Sixty of these are needed a year, two for each claw of a subsea arm, to carry a piston's pull from a crosshead to a jaw. Each joins two parallel 12 mm pins, 26 mm apart, in slots 16.4 mm wide, and turns on both; behind the crosshead's pin the slot ends after 11 mm. The pull reaches 17 kN with the claw wide open, the push 21 kN, and the pivots work slowly in seawater without grease.

Steel on steel would seize without grease, so each eye takes a bronze bush of 12 mm bore and 14 mm outside, pressed into a 14 mm hole. The bushes are 16 mm long and the link is 15.6 mm thick. Bronze therefore touches the slots' sides first, and steel never rubs on steel.

The ends have a radius of 10.5 mm, which turns freely in the 11 mm that the slot allows. Beside each bush 3.5 mm of metal is left on either side. The 17 kN pull on 2 × 3.5 × 15.6 mm gives 156 MPa, easy for 17-4PH aged to 860 MPa.

Between the eyes the link keeps its full width, since 26 mm leaves nothing worth cutting away. The outline is milled from bar. The holes are finish-bored in one setting after hardening, because their distance sets how the jaw closes. Chamfers at all four mouths lead the bushes in.

CAD program (CadQuery, mm):

```python
"""Jaw link."""

import cadquery as cq

LEAD_IN = 0.5
LINK_PIN = 12
JAW_LINK = 26
JAW_LINK_T = 15.6
JAW_LINK_R = 10.5

link = (
    cq.Workplane("XZ")
    .center(JAW_LINK / 2, 0)
    .slot2D(JAW_LINK + 2 * JAW_LINK_R, 2 * JAW_LINK_R)
    .extrude(JAW_LINK_T / 2, both=True)
    .faces("<Y")
    .workplane(origin=(0, 0, 0))
    .pushPoints([(0, 0), (JAW_LINK, 0)])
    .hole(LINK_PIN + 2)
    .edges(cq.selectors.RadiusNthSelector(0))
    .chamfer(LEAD_IN)
)

result = link
```
